The elbow of a small wooden automaton has two pivots, and one design of pivot should serve both: 6,000 a year for 3,000 figures. At the first, a 3 mm thick link turns under an upper arm; the pivot is held 4.75 mm deep in the arm. At the second, a forearm 4.75 mm thick turns under that same link, and the pivot is held through the link's 3 mm. The turning member has a 3.4 mm hole, the holding member a 3.1 mm one. Each turning member wants 0.3 mm of play on both faces and must not drop off when the figure is shaken. The arm weighs only a few grams and swings once per turn of a crank.

Both stacks add up to the same length: 4.75 + 3 + 2 × 0.3 = 8.35 mm. That is the shank, so one pin does for either pivot and can't be mixed up in the kit.

The shank is 3 mm, glued in the 3.1 mm hole and free in the 3.4. It passes through the running hole first, so the glue goes sparingly into the 3.1 mm hole and none on the pin, or the elbow sets solid. A head 5 mm across and 1.2 mm thick overlaps the running hole by 0.8 mm all round and keeps the lower member on.

Bamboo is stiff and tough along its length at this size. The pin is turned from dowel and parted off behind its head, so head and shank are one piece with no extra glue joint. The shortest glued length is the link's 3 mm less the tail's chamfer, 2.7 mm, about 25 mm² of bond, plenty for an arm of a few grams. A 0.3 mm chamfer starts the tail in its hole.

The part in build123d (millimetres):

```python
"""Forearm pin."""

from build123d import *

PIN = 3
ARM = 9.5
PLAY = 0.3  # between faces that turn on each other; set with a shim when the pin is glued
LEAD = 0.3  # chamfer on the tail and on the head's rim
LINK_T = 3
PIN_HEAD_D = 5
PIN_HEAD_T = 1.2
FOREARM_PIN_L = ARM / 2 + 2 * PLAY + LINK_T
STANDING = (Align.CENTER, Align.CENTER, Align.MIN)
length = FOREARM_PIN_L

with BuildPart() as pin:
    Cylinder(PIN / 2, length, align=STANDING)
    with Locations((0, 0, length)):
        Cylinder(PIN_HEAD_D / 2, PIN_HEAD_T, align=STANDING)
    ends = pin.edges().filter_by(GeomType.CIRCLE).sort_by(Axis.Z)
    chamfer([ends[0], ends[-1]], LEAD)

result = pin.part
```
